This cover closes a micro servo's gear room, bears its output and holds it in a model. Datum: middle of the 23.2 x 12 mm joint with the case below, z up.

- Output at x -5.6: 10.1 mm wheel to z 6.4, 3.97 mm journal to z 9.3, 84 N sideways at stall.
- Pin, 1.17 mm, at x 0.55, ending at z 8.7; gears 9.7 mm to z 3.75, 3.4 mm to z 7.
- Pin, 0.77 mm, at (5.62, 2.92), ending at z 3.05; gear 4.75 mm to z 2.
- Case screws, 1 mm, at (±10.5, ±4.85), reaching z 2.7.
- Locating holes in the case, 0.85 mm, at (±9.25, 5.15) and (-9.25, -5.15).
- A 1.5 mm peg on the wheel, 3.5 mm out, reaching z 8.1, must stop 95° either side of -x.
- Mounting screws, 2 mm, 28.4 apart; the bay's upper face is at z 1.
- A stuck-on label, 5.4 mm along x, 9.6 mm across and 0.1 mm thick, lies sunk in the roof at x 7.95.

Keep the gears down. Dry use, 200,000 a year.

The cover has to be bearing, gear keeper and mounting in one, so I mould it in PA6, which runs well on a greased journal. The 4 mm bore is reamed after the nylon has taken up moisture. The journal bears on about 2.3 mm, so 84 N makes 9 MPa, acceptable for a short stall.

A tower of 11.88 mm clears the 10.1 mm wheel and leaves a wall of about 0.7 mm. Inside, a bush and two bosses hang down to 0.15 mm above the gears and keep them on their axles. The side wall is relieved for the small gear, which leaves it only about 0.5 mm thick there. A pip on the roof keeps 0.9 mm of plastic over the taller pin's socket.

Two ribs in the tower have hollows that catch the peg. Pilot holes of 0.8 mm take the screws' threads, and three 0.73 mm pegs allow one position only. The tabs are 1.5 mm thick and pocketed underneath, with a full boss round each mounting hole.

The model, in build123d:

```python
"""Top cover. Origin in the middle of the rim."""

from collections import namedtuple
from math import acos, cos, radians, sin, sqrt, tan
from build123d import *

CASE_L, CASE_W, CASE_H = 23.2, 12, 24.8
DECK = 15.5
SHOULDER = 21
WALL, CORNER_R, EDGE_R, SMALL_R, DRAFT = 0.9, 0.4, 0.25, 0.14, 0.5
SLOPE = tan(radians(DRAFT))
LEAD_IN = 0.15
SCREW_X, SCREW_Y = 10.5, 4.85
CLEAR_D, PILOT_D, PILOT_DEPTH, SCREW_BOSS_D = 1.1, 0.8, 3.3, 2.4
SCREWS = [(i * SCREW_X, j * SCREW_Y) for i in (-1, 1) for j in (-1, 1)]
PEG_X, PEG_Y, PEG_HOLE_D, PEG_L, PEG_PLAY = 9.25, 5.15, 0.85, 1.5, 0.12
PEGS = [(-PEG_X, -PEG_Y), (-PEG_X, PEG_Y), (PEG_X, PEG_Y)]  # three, so that the cover goes on one way only; the pins' sockets then centre it
TOWER_D, LOBE_D, WAIST_R, WEB_TOP = 11.88, 6, 0.9, 22.6  # the tower is flush with the walls at its foot
TOWER_BORE = 10.5
COLLAR_D, COLLAR_H, PIP_D, PIP_H = 5.4, 0.3, 1.7, 0.5
DIMPLE_AT, DIMPLE_D, DIMPLE_DEPTH = (-2.1, 1.8), 1.6, 0.15
ROOF_FROM, ROOF_DROP = 2.5, 1
ROOF_R = ((CASE_L / 2 - ROOF_FROM) ** 2 + ROOF_DROP**2) / (2 * ROOF_DROP)
RECESS_X, RECESS_L, RECESS_W, RECESS_DEPTH = 7.95, 5.9, 10, 0.15
TAB_SPAN, TAB_W, TAB_Z, TAB_T, TAB_R = 32.4, 11, 16.5, 1.5, 0.9
TAB_RIM, TAB_POCKET, TAB_BOSS_D = 0.7, 0.5, 3.5
MOUNT_PITCH, MOUNT_D = 28.4, 2.1  # for the 2 mm screws of a micro servo bay
EJECTOR_X, EJECTOR_Y, EJECTOR_D, EJECTOR_DEPTH = 13.7, 3.3, 2, 0.1
BOSS_FILL = (2.8, 1.3)  # joins each screw boss to the wall and carries the peg
KEEPER_D = 1.8  # the stub over the first gear
BUSH_D, PIN_BOSS_D, STOP_RIB_T, STOP_SEAT = 5.2, 2.6, 0.9, 0.5
Gear = namedtuple("Gear", "module teeth shift backlash pressure_angle", defaults=[20])
MOTOR_PINION, FIRST_WHEEL = Gear(0.18, 10, 0.3, 0.01), Gear(0.18, 25, -0.3, 0.03)
FIRST_PINION, SECOND_WHEEL = Gear(0.3, 9, 0.35, 0.01), Gear(0.3, 30, -0.35, 0.03)
SECOND_PINION, THIRD_WHEEL = Gear(0.3, 9, 0.35, 0.01), Gear(0.3, 32, -0.35, 0.03)
THIRD_PINION, FOURTH_WHEEL = Gear(0.3, 10, 0.3, 0.01), Gear(0.3, 31, -0.3, 0.03)
FOURTH_PINION, OUTPUT_WHEEL = Gear(0.3, 9, 0.2, 0.01, 25), Gear(0.3, 32, -0.2, 0.03, 25)


def centres(pinion, wheel):
    return pinion.module * ((pinion.teeth + wheel.teeth) / 2 + pinion.shift + wheel.shift)


def tip_d(gear):
    return gear.module * (gear.teeth + 2 + 2 * gear.shift)


def third_corner(a, b, from_a, from_b):
    """The point on the +y side at these distances from two points on the x axis."""
    along = (from_a**2 - from_b**2 + (b - a) ** 2) / (2 * (b - a))
    return a + along, sqrt(from_a**2 - along**2)


OUTPUT_X, MOTOR_X = -5.6, 6.8
CENTRE_X = OUTPUT_X + centres(FOURTH_PINION, OUTPUT_WHEEL)
OUTPUT_AT = (OUTPUT_X, 0)
CENTRE_AT = (CENTRE_X, 0)
IDLER_AT = third_corner(CENTRE_X, MOTOR_X, centres(FIRST_PINION, SECOND_WHEEL), centres(MOTOR_PINION, FIRST_WHEEL))
END_PLAY, TOP_PLAY = 0.05, 0.15  # under each gear, and between each stack and the top cover
RUN_PLAY = 0.03
SEAT_PLAY = 0.02
PRESS = 0.03
CENTRE_BORE, SENSOR_BORE, IDLER_BORE = 1.2, 1.5, 0.8
THRUST_T = 0.4
Cluster = namedtuple("Cluster", "wheel pinion bore seat stand_off wheel_t pinion_l")
SECOND = Cluster(SECOND_WHEEL, SECOND_PINION, CENTRE_BORE, 2, 0.1, 0.8, 1.15)
THIRD = Cluster(THIRD_WHEEL, THIRD_PINION, SENSOR_BORE, 2.5, 0.75, 0.8, 1.8)
FOURTH = Cluster(FOURTH_WHEEL, FOURTH_PINION, CENTRE_BORE, 2, 0.2, 1.4, 3.25)


def cluster_h(cluster):
    return cluster.stand_off + cluster.wheel_t + cluster.pinion_l


TRAIN_Z = DECK + END_PLAY
FOURTH_Z = TRAIN_Z + cluster_h(SECOND) + END_PLAY
THIRD_Z = TRAIN_Z + THRUST_T + END_PLAY
OUTPUT_Z = THIRD_Z + cluster_h(THIRD) + END_PLAY
FIRST_PINION_L, FIRST_WHEEL_T = 1.15, 0.8
HUB_H = 0.1
OUTPUT_T = 2.4
JOURNAL_BORE = 4
BUSH_Z = OUTPUT_Z + HUB_H + OUTPUT_T + TOP_PLAY  # the foot of the cover's bush
STOP_ANGLE = 95
STOP_R = 3.5
STOP_D = 1.5
CENTRE_PIN_D, CENTRE_PIN_L, CENTRE_PIN_Z = CENTRE_BORE - RUN_PLAY, 11, 13.2
IDLER_PIN_D, IDLER_PIN_L, IDLER_PIN_Z = IDLER_BORE - RUN_PLAY, 3.8, 14.75
UP = (Align.CENTER, Align.CENTER, Align.MIN)
DOWN = (Align.CENTER, Align.CENTER, Align.MAX)


def polar(radius, angle):
    return radius * cos(angle), radius * sin(angle)


def case_outline(inset=0):
    with BuildSketch() as outline:
        RectangleRounded(CASE_L - 2 * inset, CASE_W - 2 * inset, CORNER_R)
    return outline.sketch


def cut_corners(length, width, along, across):
    """The corners of a rectangle whose four corners are cut off."""
    x, y = length / 2, width / 2
    half = [(x, across - y), (x, y - across), (x - along, y), (along - x, y)]
    return half + [(-u, -v) for u, v in half]


def tower_outline(tower_d, lobe_d):
    with BuildSketch() as outline:
        with Locations(OUTPUT_AT):
            Circle(tower_d / 2)
        with Locations(CENTRE_AT):
            Circle(lobe_d / 2)
        fillet(outline.vertices().filter_by(lambda v: abs(v.Y) > 1), WAIST_R)
    return outline.sketch


def web_outline(tower_d, lobe_d):
    """The trapezium between the common tangents of tower and lobe."""
    lean = acos((tower_d - lobe_d) / 2 / (CENTRE_X - OUTPUT_X))
    (x0, y0), (x1, y1) = polar(tower_d / 2, lean), polar(lobe_d / 2, lean)
    with BuildSketch() as outline:
        Polygon((OUTPUT_X + x0, -y0), (CENTRE_X + x1, -y1), (CENTRE_X + x1, y1), (OUTPUT_X + x0, y0), align=None)
    return outline.sketch


def over_roof(depth=0, start=ROOF_FROM, end=CASE_L):
    """Side view of all that lies over the top cover's curved roof, lowered by depth."""
    radius = ROOF_R - depth
    arc = [(x, SHOULDER - DECK - ROOF_R + sqrt(radius**2 - (x - ROOF_FROM) ** 2)) for x in (start, (start + end) / 2, end)]
    with BuildSketch(Plane.XZ) as outline:
        with BuildLine():
            ThreePointArc(*arc)
            Polyline(arc[2], (end, CASE_H), (start, CASE_H), arc[0])
        make_face()
    return outline.sketch


def facing_down(z, at=(0, 0)):
    return Plane((*at, z), x_dir=(1, 0, 0), z_dir=(0, 0, -1))


def top_rim(part):
    return part.edges().group_by(Axis.Z)[-1]


def top_cover_room():
    """The gear room, less the bush, the bosses and the stop ribs that hang from its ceiling."""
    ceiling = CASE_H - WALL - DECK
    with BuildPart() as room:
        with BuildSketch():
            Polygon(*cut_corners(CASE_L - 2 * WALL, CASE_W - 2 * WALL, *BOSS_FILL), align=None)
            with Locations(*SCREWS):
                Circle(SCREW_BOSS_D / 2, mode=Mode.SUBTRACT)
        extrude(amount=SHOULDER - WALL - DECK, taper=DRAFT)
        extrude(over_roof(WALL), CASE_W, both=True, mode=Mode.SUBTRACT)
        extrude(tower_outline(TOWER_BORE, LOBE_D - 2 * WALL), ceiling, taper=DRAFT)
        extrude(web_outline(TOWER_BORE - 0.05, LOBE_D - 2 * WALL - 0.05), WEB_TOP - WALL - DECK, taper=DRAFT)
        # Relief in the side wall for the first wheel
        with Locations(IDLER_AT):
            Cylinder(tip_d(FIRST_WHEEL) / 2 + TOP_PLAY, FIRST_PINION_L + FIRST_WHEEL_T + 0.5, align=UP)
        # Bush, pin boss and the idler's keeper reach down to the gears and set their end play
        bush_foot = BUSH_Z - DECK
        boss_foot = FOURTH_Z + cluster_h(FOURTH) + TOP_PLAY - DECK
        keeper_foot = TRAIN_Z + FIRST_PINION_L + FIRST_WHEEL_T + TOP_PLAY - DECK
        for at, d, foot in ((OUTPUT_AT, BUSH_D, bush_foot), (CENTRE_AT, PIN_BOSS_D, boss_foot), (IDLER_AT, KEEPER_D, keeper_foot)):
            with BuildSketch(facing_down(ceiling, at)):
                Circle(d / 2)
            extrude(amount=ceiling - foot, taper=DRAFT, mode=Mode.SUBTRACT)
        # Two ribs take the stop peg in a hollow before the potentiometer reaches its ends
        rib_foot = bush_foot + 0.1
        for side in (-1, 1):
            with Locations(Location((OUTPUT_X, 0, rib_foot), side * (180 - STOP_ANGLE))):
                with Locations((TOWER_D / 3, -side * (STOP_D + STOP_RIB_T - STOP_SEAT) / 2)):
                    Box(TOWER_D / 3, STOP_RIB_T + STOP_SEAT, ceiling, align=UP, mode=Mode.SUBTRACT)
                with Locations((STOP_R, side * PRESS)):
                    Cylinder(STOP_D / 2 + 0.05, ceiling - rib_foot, align=UP)
    return room.part


def tower_web(height):
    with BuildPart() as web:
        extrude(web_outline(TOWER_D - 0.03, LOBE_D - 0.03), height, taper=DRAFT)
        fillet(top_rim(web), EDGE_R)
    return web.part


def tower_blend():
    """The cove round the foot of tower, web and lobe, on a plinth that is sunk into the roof."""
    tower_d, lobe_d = TOWER_D - 0.08, LOBE_D - 0.08
    with BuildPart() as blend:
        for grow, height in ((2 * EDGE_R + 0.04, -EDGE_R), (0, 2 * EDGE_R)):
            with BuildSketch():
                add(web_outline(tower_d + grow, lobe_d + grow))
                for at, d in ((OUTPUT_AT, tower_d), (CENTRE_AT, lobe_d)):
                    with Locations(at):
                        Circle((d + grow) / 2)
            extrude(amount=height)
        fillet(blend.faces().filter_by(Plane.XY).sort_by(Axis.Z)[1].inner_wires()[0].edges(), EDGE_R)
        extrude(case_outline(0.09), 1, both=True, mode=Mode.INTERSECT)
    return blend.part


shoulder, top, tab = SHOULDER - DECK, CASE_H - DECK, TAB_Z - DECK
with BuildPart() as cover:
    extrude(case_outline(), shoulder, taper=DRAFT)
    extrude(over_roof(), CASE_W, both=True, mode=Mode.SUBTRACT)
    fillet(cover.edges().filter_by(lambda e: e.bounding_box().min.Z > tab and abs(e.center().X - ROOF_FROM) > 0.01), EDGE_R)
    # Tower over the output gear, lobe over the centre pin, and the web between them
    foot = Plane.XY.offset(shoulder - 0.5)
    extrude(foot * tower_outline(TOWER_D, LOBE_D), top - shoulder + 0.5, taper=DRAFT)
    fillet(top_rim(cover), EDGE_R)
    add(foot * tower_web(WEB_TOP - SHOULDER + 0.5))
    add(Pos(0, 0, shoulder - 0.03) * tower_blend())
    for at, d, h in ((OUTPUT_AT, COLLAR_D, COLLAR_H), (CENTRE_AT, PIP_D, PIP_H)):
        with Locations((*at, top)):
            Cylinder(d / 2, h, align=UP)
        fillet(cover.edges(Select.LAST).filter_by(GeomType.CIRCLE).filter_by(lambda e: abs(e.radius - d / 2) < 1e-4), SMALL_R)
    with Locations((*DIMPLE_AT, top)):
        Cone(DIMPLE_D / 3, DIMPLE_D / 2, DIMPLE_DEPTH, align=DOWN, mode=Mode.SUBTRACT)
    extrude(over_roof(RECESS_DEPTH, RECESS_X - RECESS_L / 2, RECESS_X + RECESS_L / 2), RECESS_W / 2, both=True, mode=Mode.SUBTRACT)
    # Mounting tabs, pocketed underneath
    with BuildSketch(Plane.XY.offset(tab)):
        RectangleRounded(TAB_SPAN, TAB_W, TAB_R)
    extrude(amount=TAB_T, taper=DRAFT)
    fillet(cover.edges().filter_by_position(Axis.Z, tab + TAB_T - 0.01, tab + TAB_T + 0.01).filter_by(lambda e: abs(e.center().X) > CASE_L / 2), SMALL_R)
    # A cove runs along the root of each tab
    root_x = CASE_L / 2 - (tab + TAB_T) * SLOPE - 0.02
    with BuildSketch(Plane.XZ.shift_origin((0, 0, tab + TAB_T - 0.02))):
        Rectangle(2 * (root_x + EDGE_R), EDGE_R, align=(Align.CENTER, Align.MIN))
        with Locations((0, EDGE_R)), GridLocations(2 * (root_x + EDGE_R), 0, 2, 1):
            Circle(EDGE_R, mode=Mode.SUBTRACT)
    extrude(amount=TAB_W / 2 - EDGE_R, both=True)
    with BuildSketch(Plane.XY.offset(tab)):
        RectangleRounded(TAB_SPAN - 2 * TAB_RIM, TAB_W - 2 * TAB_RIM, 0.3)
        Rectangle(CASE_L, CASE_W, mode=Mode.SUBTRACT)
        with GridLocations(MOUNT_PITCH, 0, 2, 1):
            Circle(TAB_BOSS_D / 2, mode=Mode.SUBTRACT)
    extrude(amount=TAB_POCKET, mode=Mode.SUBTRACT)
    with Locations((0, 0, tab + TAB_POCKET)), GridLocations(2 * EJECTOR_X, 2 * EJECTOR_Y, 2, 2):
        Cylinder(EJECTOR_D / 2, EJECTOR_DEPTH, align=DOWN)
    with GridLocations(MOUNT_PITCH, 0, 2, 1):
        Cylinder(MOUNT_D / 2, top, align=UP, mode=Mode.SUBTRACT)
    fillet(cover.edges(Select.LAST).filter_by(GeomType.CIRCLE).group_by(Axis.Z)[-1], SMALL_R)
    add(top_cover_room(), mode=Mode.SUBTRACT)
    # The output's plain bearing, the sockets of both pins and the screws' pilot holes
    for at, d, depth, mouth in (
        (OUTPUT_AT, JOURNAL_BORE, 2 * top, EDGE_R),
        (CENTRE_AT, CENTRE_PIN_D + SEAT_PLAY, CENTRE_PIN_Z + CENTRE_PIN_L + 0.2 - DECK, EDGE_R),
        (IDLER_AT, IDLER_PIN_D + SEAT_PLAY, IDLER_PIN_Z + IDLER_PIN_L + 0.2 - DECK, LEAD_IN),
    ):
        with Locations(at):
            Cylinder(d / 2, depth, align=UP, mode=Mode.SUBTRACT)
        chamfer(cover.edges(Select.LAST).filter_by(GeomType.CIRCLE).sort_by(Axis.Z)[0], mouth)
    with Locations(*SCREWS):
        Cylinder(PILOT_D / 2, PILOT_DEPTH, align=UP, mode=Mode.SUBTRACT)
        Cone(CLEAR_D / 2, PILOT_D / 2, LEAD_IN, align=UP, mode=Mode.SUBTRACT)
    with Locations(*PEGS):
        Cylinder((PEG_HOLE_D - PEG_PLAY) / 2, PEG_L, align=DOWN)
    chamfer(cover.edges().group_by(Axis.Z)[0], LEAD_IN)

result = cover.part
```
